This cap closes the dry end of a hydraulic cylinder that pulls on a robot's arm, and joins the cylinder to its eye. The datum is the eye's centre, on the cylinder's axis.

The eye has an M24x2 thread that opens at 75 mm; its bearing fills everything up to 42.5. The barrel starts at 95. It is 100 mm outside, with a 68 mm mouth 6 deep, and has eight M8 threads, 18 deep, on an 84 mm circle. The piston comes back to 107.

The pull swings between 24 and 31 kN with every stroke, and can reach 49 kN before the cylinder's bursting disc opens. The space behind the piston must breathe through an M10x1 filter with a 7 mm thread, screwed in from the side. Wet, dusty hall. Quantity: 1,500 a year.

The whole pull passes through this piece, so I make disc and stud in one, turned from C45. There is no joint between them to loosen.

The M24x2 stud ends at 48, 5.5 mm short of the bearing. Its 21 mm relief is the weakest section, with 346 mm²: 31 kN gives 90 MPa, and 49 kN gives 142.

The disc matches the barrel's 100 mm and is 20 thick. That takes counterbores for eight M8 screws, which carry 6.1 kN each at worst, and leaves 5 mm of metal on each side of the breather's thread. A 67.9 mm spigot, 5 long, centres the cap in the barrel and stays clear of the piston.

The air goes in from the rim by a 5 mm hole, midway between two screws, and turns into a 4 mm hole that opens through the spigot's face.

The model, in build123d:

```python
"""End cap."""

import math
from collections import namedtuple
from build123d import *

def along_y(y, x=0, z=0, way=1):
    return Plane((x, y, z), x_dir=(1, 0, 0), z_dir=(0, way, 0))


def along_z(z, x=0, y=0, way=1, heading=0):
    return Plane((x, y, z), x_dir=(*polar(1, heading), 0), z_dir=(0, 0, way))


def polar(r, angle):
    return r * math.cos(math.radians(angle)), r * math.sin(math.radians(angle))


def ring(r, count, start=0):
    return [polar(r, start + k * 360 / count) for k in range(count)]


def oblong(x0, x1, y0, y1, r=0):
    return [(x, y, r) if r else (x, y) for x, y in ((x0, y0), (x1, y0), (x1, y1), (x0, y1))]


Holes = namedtuple("Holes", "plane spots d depth pitch flat fit", defaults=(0, False, False))
Turned = namedtuple("Turned", "outside inside grooves threads reliefs leads", defaults=((),) * 5)
COARSE = {3: 0.5, 4: 0.7, 5: 0.8, 6: 1, 8: 1.25, 10: 1.5, 12: 1.75, 16: 2, 24: 3}
CLEARANCE = {3: 3.4, 4: 4.5, 5: 5.5, 6: 6.6, 8: 9, 10: 11, 12: 13.5, 16: 17.5}
CAP_HEAD = {3: (5.5, 2.5), 4: (7, 3), 5: (8.5, 4), 6: (10, 5), 8: (13, 6), 10: (16, 8), 12: (18, 10), 16: (24, 14)}  # ISO 4762: head, key
CENTRE = [(0, 0)]
LEAD_IN = 0.5
SPIGOT_PLAY = 0.1
LIP_LEAD = (2, 5.5)  # DIN 3760 and ISO 5597: height and length of the 20 degree cone that opens a seal's lip


def tapped(plane, spots, d, depth, pitch=None):
    return Holes(plane, spots, d, depth, pitch or COARSE[d])


def cleared(plane, spots, screw, depth):
    return Holes(plane, spots, CLEARANCE[screw], depth + 1)


def counterbored(plane, spots, screw, depth):
    return [cleared(plane, spots, screw, depth), Holes(plane, spots, CAP_HEAD[screw][0] + 1, screw + 0.5, flat=True)]


EYE_NECK = 75
BARREL_FROM = 95
MOUTH_D = 68
BARREL_SCREWS = ring(42, 8, 22.5)
END_CAP = Turned([(24, 48, EYE_NECK), (100, EYE_NECK, BARREL_FROM), (MOUTH_D - SPIGOT_PLAY, BARREL_FROM, BARREL_FROM + 5)], (), [(21, 70, EYE_NECK)], [(24, 2, 48, 70)])
END_CAP_HOLES, BREATHER_PORT = counterbored(along_z(EYE_NECK, way=-1), BARREL_SCREWS, 8, 20), along_y(50, 0, (EYE_NECK + BARREL_FROM) / 2)
VENT_HOLES = [tapped(BREATHER_PORT, CENTRE, 10, 9, 1), Holes(BREATHER_PORT, CENTRE, 5, 28), Holes(along_z(BARREL_FROM + 5), [(0, 24)], 4, 15)]
CUT = Mode.SUBTRACT


def outline(points, plane=Plane.XY):
    """A sketch through corners (x, y) or (x, y, radius)."""
    face = Face(Wire.make_polygon([p[:2] for p in points]))
    for x, y, r in (p for p in points if len(p) == 3):
        face = face.fillet_2d(r, [face.vertices().sort_by_distance((x, y, 0))[0]])
    return plane * face


def spin(points, plane=Plane.XY, mode=Mode.ADD, arc=360):
    """Revolves corners (radius, height) about the plane's axis."""
    revolve(outline(points, Plane(plane.location * Plane.XZ.location)), Axis(plane.origin, plane.z_dir), arc, mode=mode)


def disc(plane, d, start, end, mode=Mode.ADD, spots=CENTRE):
    with Locations(*[plane.location * Pos(x, y, (start + end) / 2) for x, y in spots]):
        Cylinder(d / 2, abs(end - start), mode=mode)


def sleeve(bore, outside, start, end, plane=Plane.XY, mode=Mode.ADD):
    spin(oblong(bore / 2, outside / 2, start, end), plane, mode)


def rows_of(holes):
    return [row for group in holes.values() for row in group] if isinstance(holes, dict) else holes


def drill(holes):
    """Cuts rows of holes; a tap drill goes three pitches deeper than its thread."""
    bits = []
    for row in rows_of(holes):
        core, bottom = (row.d - row.pitch) / 2, -row.depth - 3 * row.pitch
        thread = [(row.d / 2, -row.depth), (core, -row.depth)] if row.pitch else []
        side = [(0, 1), (row.d / 2, 1), *thread, (core, bottom), (0, bottom - (0 if row.flat else 0.6 * core))]
        bit = Solid.revolve(outline(side, Plane.XZ), 360, Axis.Z)
        bits += [row.plane.location * Pos(x, y) * bit for x, y in row.spots]
    add(bits, mode=CUT)


def stepped(steps, way, leads=()):
    """Corners (radius, height) along steps, with a lead-in on each edge that stands out; way is 1 outside and -1 in a bore."""
    points = []
    for k, (d, start, end) in enumerate(steps):
        before, after = (way * (d - steps[j][0]) / 2 if 0 <= j < len(steps) else d for j in (k - 1, k + 1))
        r = d / 2
        (rise, run), (fall, run_out) = (LIP_LEAD if z in leads else (LEAD_IN, LEAD_IN) for z in (start, end))
        points += [(r - way * rise, start), (r, start + run)] if before > LEAD_IN + 0.2 else [(r, start)]
        points += [(r, end - run_out), (r - way * fall, end)] if after > LEAD_IN + 0.2 else [(r, end)]
    return points


def turn(piece):
    bore = stepped(piece.inside, -1, piece.leads) if piece.inside else [(0, piece.outside[0][1]), (0, piece.outside[-1][2])]
    spin(stepped(piece.outside, 1, piece.leads) + bore[::-1])
    for d, start, end in piece.grooves:
        sleeve(d, d + 30, start, end, mode=CUT)
    for relief in piece.reliefs:
        disc(Plane.XY, *relief, CUT)


steps = END_CAP
holes = END_CAP_HOLES + VENT_HOLES

with BuildPart() as piece:
    turn(steps)
    if holes:
        drill(holes)

result = piece.part
```
